This bracket holds the front cover over a robot's left track. Measured outward from the hull wall, back from the wall's front edge and up from the hull's underside, it can be screwed to the wall at 33 and 45 back, 111 up, and to a parallel plate 67.5 out at 15 back, 110 up; the cover's M5 screw runs lengthwise, 50 out and 95 up, and its boss ends 39.5 ahead of the edge. Below, the belt turns with a 63 mm radius about an axis 33 back and 37 up, and a nut 8.7 mm across stands 2 mm inside the plate at 2 ahead, 102 up. Driven into a wall, the robot pushes the cover back with 80 N; 25 a year.

The belt fills the space below, so the bracket is a bridge above it from wall to plate, with an arm that drops forward to the cover's screw. It stays 5 mm clear of the turning belt.

The arm is 12 mm wide and 10 mm high where it meets the bridge. The 80 N acts 14 mm below its middle there: 1120 N mm on 200 mm³ is about 6 MPa, low for PA12. Its end takes a brass M5 insert, since the cover comes off for service.

On the wall, a 4 mm ear takes two M3 screws; on the plate, one thread-forming screw is enough. A shallow round recess clears the nut. The bridge is cored out between two 5 mm webs, which saves powder and weight. Sintering makes the cranked shape in one piece, with no tool for 25 a year.

CAD program (CadQuery, mm):

```python
"""Left front carrier.

Drawn about the robot's origin: x runs outward, y back and z up. The brief counts from x = 90 (the hull wall's outer face), y = -158 (its front edge) and z = 20 (the hull's underside).
"""

import cadquery as cq

CLEAR = {2.2: 2.5, 2.5: 2.8, 2.9: 3.3, 3: 3.4, 4: 4.5, 5: 5.5, 6: 6.6}  # clearance holes
PILOT, PILOT_DEEP = {2.2: 1.7, 2.9: 2.3}, 12  # for thread-forming screws in PA12
BOSS_DEEP = 4.5
HALF_W = 165
PANEL_T = 5
PLATE_T = 2.5
PLATE_X = HALF_W - PANEL_T - PLATE_T
TUB_X = 90
EAR_T = 4
FRONT_CARRIER_SCREWS, FRONT_CARRIER_OUTER = [(-125, 131), (-113, 131)], (-143, 130)
COVER_TOP = 190
COVER_SPLIT = -44
COVER = [(-202, 51), (318, 51), (318, 114), (307, 157), (273, COVER_TOP), (COVER_SPLIT, COVER_TOP), (-183, 150), (-202, 128)]
PANEL_SCREWS = [(287, 143), (-160, 122)]
CAP_SCREW = (140, 115)
CLINCH_BODY = {3: 6.3, 4: 7.9, 5: 8.7}


def side(x):
    """A workplane across the robot at x, drawn in y and z."""
    return cq.Workplane("YZ", origin=(x, 0, 0))


def make_left_front_carrier():
    face = COVER[0][0] + BOSS_DEEP

    carrier = (
        side(TUB_X)
        .polyline([(-157, 124), (-131, 125), (-131, 137), (-157, 135)])
        .close()
        .extrude(PLATE_X - TUB_X)
    )
    cap_arm = (
        side(CAP_SCREW[0] - 6)
        .polyline([(face, 108), (-182, 108), (-155, 124), (-155, 134), (-178, 130), (face, 122)])
        .close()
        .extrude(12)
    )
    carrier = carrier.union(cap_arm)

    # room for the side panel's nut
    carrier = carrier.cut(
        side(PLATE_X).pushPoints(PANEL_SCREWS[1:]).circle((CLINCH_BODY[5] + 1.5) / 2).extrude(-3)
    )
    carrier = carrier.cut(
        cq.Workplane("XZ", origin=(0, face, 0)).center(*CAP_SCREW).circle(6 / 2).extrude(-9.5)
    )

    ear_start, ear_end = -137, FRONT_CARRIER_SCREWS[1][0]
    ear = (
        side(TUB_X)
        .center((ear_start + ear_end) / 2, FRONT_CARRIER_SCREWS[0][1])
        .slot2D(ear_end - ear_start + 11, 11)
        .extrude(EAR_T)
    )
    carrier = carrier.union(ear)
    carrier = carrier.cut(
        side(TUB_X).pushPoints(FRONT_CARRIER_SCREWS).circle(CLEAR[3] / 2).extrude(EAR_T)
    )
    carrier = carrier.cut(
        side(PLATE_X).center(*FRONT_CARRIER_OUTER).circle(PILOT[2.9] / 2).extrude(-PILOT_DEEP)
    )

    pocket_start, pocket_end = TUB_X + 5, CAP_SCREW[0] - 9
    pocket = (
        cq.Workplane("XY", origin=(pocket_start, -152, 120))
        .box(pocket_end - pocket_start, 16, 20, centered=False)
        .edges("|Z")
        .fillet(3)
    )
    return carrier.cut(pocket)


result = make_left_front_carrier()
```
